On a drone's tail, a pusher motor's nacelle stands on a thin plastic deck. This part lies under the deck and takes the nacelle's screws.

Requirements, measured from the midpoint between the two front screws:
- Four M3 screws come up from below with 7 mm washers, at 16 mm to each side, 0 and 57 mm back.
- A plywood rib 3 mm thick runs fore and aft under the middle. Its top is cut down by 3 mm from 10.2 mm ahead to 69 mm behind, so that this part lies level with the rib's uncut top.
- Three 3 mm motor leads, side by side, rise 30 mm back and 14 mm outboard. Outboard is right on one side of the aircraft and left on the other.
- The pusher gives 30 N forward, 48 mm above this part, and 0.8 N m about its own axis.
- 20 a year; damp air.

A thin deck would tear at the screws, so a stiff plate must spread their pull. Laser-cut plywood 3 mm thick fills the rib's step and glues well to both rib and deck. For damp air its plies must be bonded with waterproof glue, and its underside, edges and holes are varnished before it is glued in, as the closed tail hides them afterwards. The top and the strip that sits on the rib stay bare for the glue.

The thrust tips the nacelle with 30 × 48 mm = 1.44 N m. Over the 57 mm between screw pairs this is 25 N, or 13 N a screw. Motor torque adds 0.8 N m / 32 mm / 2 = 13 N. A 7 mm washer on plywood carries 26 N easily.

The plate is 50 mm wide and 77 mm long, which leaves 8.3 mm of wood ahead of and behind the screw holes, and it stops just inside the rib's step. The leads need one 12 mm hole, since three abreast take about 9.4 mm. I cut one on each side, so the same piece fits left and right. Screw holes are 3.4 mm, and the corners have a 5 mm radius.

The part in CadQuery (millimetres):

```python
"""Nacelle seat. Let into the tail rib, under the deck; the nacelle's screws go up through it.

y points forward from the aircraft's origin, so the midpoint between the two front screws lies at y = -700. The top face is z = 0.
"""

import cadquery as cq

PLY = 3
TAB_REAR = -782
NACELLE_SCREWS, NACELLE_LEADS = [(16, -757), (16, -700)], (14, -730)  # screws from under the deck, and the way of the motor's leads
NACELLE_SEAT = (50, -690)  # its width and its front end


def both_sides(points):
    """Right-hand points, then their left-hand twins."""
    return points + [(-x, y) for x, y in reversed(points) if x]


def rounded_box(limits, radius, thickness):
    """A plate with rounded corners from x0 to x1 and y0 to y1, its top face at z = 0."""
    x0, x1, y0, y1 = limits
    return (
        cq.Workplane("XY")
        .center((x0 + x1) / 2, (y0 + y1) / 2)
        .rect(x1 - x0, y1 - y0)
        .extrude(-thickness)
        .edges("|Z")
        .fillet(radius)
    )


seat = rounded_box((-NACELLE_SEAT[0] / 2, NACELLE_SEAT[0] / 2, TAB_REAR + 15, NACELLE_SEAT[1]), 5, PLY)
screw_holes = cq.Workplane("XY").pushPoints(both_sides(NACELLE_SCREWS)).circle(1.7).extrude(-PLY)
lead_holes = cq.Workplane("XY").pushPoints(both_sides([NACELLE_LEADS])).circle(6).extrude(-PLY)

result = seat.cut(screw_holes).cut(lead_holes)
```
